This is the first link of a swing arm that carries a monitor. It turns on a post 64 mm across, 1 mm above the post's top, on a bought friction pivot whose sleeve is 32.04 mm in diameter and 20 mm long. A fixed 8 mm dowel, 24 mm from the pivot's axis, stands 4 mm above the link's underside and must limit the swing to 55°; at mid-swing it is on the side away from the next pivot. The next pivot is 266.4 mm away; its M12 stud reaches 15 mm down into this link, and its own stop dowel, 8 × 20 mm, stands 24 mm from that axis, turned 24° clockwise from the outward line seen from above, and 5 mm proud. About 14 kg hangs up to 330 mm from the far pivot but, as the arm folds back over this link, never more than 250 mm from the near one. We make 80 a year for use in hospitals.

The two pivot axes must be parallel and the bore must grip a sleeve, so I mill the link from 6061 plate and bore it in the same setting. Its thickness of 20 mm equals the sleeve's length and holds the whole stud. The outline is a slot shape 64 mm wide, flush with the post.

The load gives 14 × 9.81 × 0.33 = 45 N m. Even if all of it reached the section through the 32 mm bore, where 32 × 20 mm is left, the stress would be 21 MPa.

The stop is a curved groove in the underside, 10 mm wide and 4.5 mm deep, at 24 mm radius. Its end centres are 50.2° apart; the dowel's play in the wider groove adds the other 4.8°. About 3 mm of wall stays on each side of it. The far dowel's hole is reamed 15 mm deep. The finish is anodised.

CAD program (CadQuery, mm):

```python
"""Lower bracket link (k = 0). The pivot's sleeve is pressed in from below, at the origin; the next pivot lies along +x."""

from math import atan2, cos, degrees, hypot, radians, sin, tan
import cadquery as cq

LEAD = 0.5  # lead-in chamfer
MONITOR_AT = (4, -80, 1427)
STAND_POST_D = 64
STAND_POST_AT = (0, 38)
LINK_THICK = 20
LINK_ELBOW, LINK_END = (-265, 65), (MONITOR_AT[0], -6)
PIVOT_D = 32
PIVOT_STUD = (12, 15)
PIVOT_RANGES, STOP_R, STOP_GROOVE = ((-10, 45), (-30, 0), (-10, 40)), 24, (10, 4.5)  # a dowel beside each pivot runs in a groove, whose ends are the stops
STOP_DOWEL, STOP_DOWEL_DEPTH = (8, 20), 15
PIVOTS = [STAND_POST_AT, LINK_ELBOW, LINK_END]  # each under the piece that it carries


def polar(r, angle):
    return cq.Vector(r * cos(radians(angle)), r * sin(radians(angle)), 0)


def link_run(k):
    """From one pivot to the next, seen from above."""
    return PIVOTS[k + 1][0] - PIVOTS[k][0], PIVOTS[k + 1][1] - PIVOTS[k][1]


def link_angle(k):
    x, y = link_run(k)
    return degrees(atan2(y, x))


def stop_groove_span(k):
    """The angle between the centres of the groove's round ends."""
    return PIVOT_RANGES[k][1] - PIVOT_RANGES[k][0] - degrees((STOP_GROOVE[0] - STOP_DOWEL[0]) / STOP_R)


k = 0
length, span = hypot(*link_run(k)), stop_groove_span(k)

# Link with the sleeve's bore and the next pivot's stud hole
part = (
    cq.Workplane("XY")
    .center(length / 2, 0)
    .slot2D(length + STAND_POST_D, STAND_POST_D)
    .extrude(LINK_THICK)
    .faces(">Z")
    .workplane(origin=(0, 0, LINK_THICK))
    .hole(PIVOT_D)
    .faces("<Z")
    .edges(cq.selectors.RadiusNthSelector(0))
    .chamfer(LEAD)
    .faces(">Z")
    .workplane(origin=(length, 0, LINK_THICK))
    .hole(PIVOT_STUD[0])
)

# Reamed hole for the next pivot's stop dowel
dowel_angle = 180 + sum(PIVOT_RANGES[k + 1]) / 2 + link_angle(k + 1) - link_angle(k)
dowel_at = cq.Vector(length, 0, LINK_THICK) + polar(STOP_R, dowel_angle)
r = STOP_DOWEL[0] / 2
core = r - 0.1
drilled = STOP_DOWEL_DEPTH + 1
dowel_hole = (
    cq.Workplane("XZ", origin=dowel_at.toTuple())
    .polyline([
        (0, 0),
        (r, 0),
        (r, -STOP_DOWEL_DEPTH),
        (core, -STOP_DOWEL_DEPTH),
        (core, -drilled),
        (0, -drilled - core / tan(radians(59))),
    ])
    .close()
    .revolve(360, (0, 0), (0, 1))
)

# Stop groove around this pivot, in the underside
half = STOP_GROOVE[0] / 2
inner, outer = STOP_R - half, STOP_R + half
start, end = 180 - span / 2, 180 + span / 2
groove = (
    cq.Workplane("XY")
    .moveTo(*polar(outer, start).toTuple()[:2])
    .threePointArc(polar(outer, 180).toTuple()[:2], polar(outer, end).toTuple()[:2])
    .threePointArc((polar(STOP_R, end) + polar(half, end + 90)).toTuple()[:2], polar(inner, end).toTuple()[:2])
    .threePointArc(polar(inner, 180).toTuple()[:2], polar(inner, start).toTuple()[:2])
    .threePointArc((polar(STOP_R, start) + polar(half, start - 90)).toTuple()[:2], polar(outer, start).toTuple()[:2])
    .close()
    .extrude(STOP_GROOVE[1])
)

result = part.cut(dowel_hole).cut(groove)
```
